This part holds one ball bearing of a belt-driven shaft that drives a chain and, when turned, shifts the shaft to take up chain stretch. A twin at the shaft's other end will copy your offset.

It sits in a 4 mm side plate. With the plate's gear-side face as zero and outward as positive, the plate has a 24.5 mm hole, widened to 26.9 mm over the first millimetre. The bearing is 6 x 19 x 6 mm, flush with zero. A 3 mm hexagon rod on the shaft's axis turns the part from the far end, and needs at least 3 mm of grip behind the bearing. Other equipment starts at 10.5 mm.

With a new chain the offset stands 25 or 35 deg from the line between the shafts, depending on the joint. Turning it until it is square to that line must give at least 1.3 mm. The bearing passes on about 0.7 kN. We build ten a year.

The offset follows from the take-up: 1.3 mm / cos 35 deg = 1.6 mm. That pushes the 19 mm bearing seat toward one side of a 24.46 mm body and leaves a wall of 1.1 mm there, so I use 42CrMo4 rather than aluminium.

The body is turned first, with a 26.5 mm collar that drops into the plate's recess and stops the part from moving outward. Then it is set over by 1.6 mm and bored: 19.01 mm for 6 mm of depth, so the bearing's outer ring slides in by hand, and a shallow 16 mm relief that keeps the inner ring off the floor.

Behind the relief, 3.2 mm of metal remains for the rod. The 3.06 mm hexagon is broached through it on the shaft's axis. Overall length is 9.5 mm, a millimetre short of the neighbouring equipment.

The model, in CadQuery:

```python
"""First inner carrier. Z = 0 is the plate's gear-side face, and outward, positive in the brief, is -Z here."""

import math
import cadquery as cq

LEAD_IN, SLIP = 0.3, 0.01  # one ring of a bearing is tight (m5, N7) and the other slides (H7, g6)
BEARINGS = {"First": (6, 19, 6, 10.2)}
CARRIER_END = -9.5
CARRIER_COLLAR = 1
CARRIER_PLAY = 0.04
ROD = 3
ROD_PLAY = 0.06
FIRST = dict(throw=1.6, inner=BEARINGS["First"], cup=24.5)

size = FIRST
bearing = size["inner"]
floor = -bearing[2]

shaft_in = cq.Workplane("XY", origin=(-size["throw"], 0, 0))
bore = shaft_in.circle((bearing[1] + SLIP) / 2).extrude(floor)
relief = shaft_in.circle((bearing[1] - 3) / 2).extrude(floor - 0.3)
rod_hole = shaft_in.polygon(6, 2 * (ROD + ROD_PLAY) / math.sqrt(3)).extrude(CARRIER_END)

collar = cq.Workplane("XY").circle((size["cup"] + 2) / 2).extrude(-CARRIER_COLLAR)

# The bore has a lead-in at its mouth, and the carrier at both ends.
result = (
    cq.Workplane("XY", origin=(0, 0, CARRIER_END))
    .circle((size["cup"] - CARRIER_PLAY) / 2)
    .extrude(-CARRIER_COLLAR - CARRIER_END)
    .union(collar)
    .cut(bore)
    .faces("<Z or >Z")
    .edges()
    .chamfer(LEAD_IN)
    .cut(relief)
    .cut(rod_hole)
)
```
